Every sprung wheel arm of the robot needs a fixed point that takes its torsion spring's resting leg and also limits the arm's swing.

- The point lies between two fixed 6 mm plates, 58 mm apart inside. Each has a 10 mm hole for it.
- The plates are bolted together elsewhere and can hold the part endwise.
- The spring's leg presses across it, 15 mm from the middle, with up to 3.15 kN at full bump.
- Two arm plates swing past it, 1 mm inside the fixed plates. Their slots are cut to suit its diameter, and the slot ends strike it.
- During assembly it is pushed in endways through those slots and keeps the spring wound.
- Mud and water; no access once the track is on.
- 400 a year.

This is a short beam with its load off centre. Counting from the middles of the plates, 3.15 kN acts 17 mm from one support and 47 from the other: 39 N m. A 14 mm round bar then sees about 146 MPa, fair for C45 and with room for shocks. At 10 mm throughout it would see 400.

So the body is 14 mm, and only the ends step down to 9.96 mm to slide into the plates. The nearer end carries 2.3 kN in shear, about 30 MPa.

The shoulders are 58 mm apart, so the plates trap the peg between them. It needs no screw, thread or clip that could work loose out of reach. The ends are 5.5 mm long and stay below the plates' outer faces.

Bright bar leaves the body as bought; a lathe turns both ends and breaks the edges by 0.5 mm, which helps the peg through the slots. It is zinc plated.

The model, in FreeCAD:

```python
"""Spring peg. Stands in both track plates."""

import FreeCAD as App
import Part
from FreeCAD import Vector

LEAD_IN = 0.5
SLIP = 0.04  # shaft under hole
FRAME_GAP = 58
TENON_L = 5.5
PEG_D = 14
PEG_TENON = 10


def rod(r, length):
    """A round rod about z, centred on the origin, with both ends broken by LEAD_IN."""
    cylinder = Part.makeCylinder(r, length, Vector(0, 0, -length / 2))
    rims = [e for e in cylinder.Edges if isinstance(e.Curve, Part.Circle)]
    return cylinder.makeChamfer(LEAD_IN, rims)


tenon = (PEG_TENON - SLIP) / 2
peg = rod(PEG_D / 2, FRAME_GAP).fuse(rod(tenon, FRAME_GAP + 2 * TENON_L)).removeSplitter()

result = peg
Part.show(result)
```
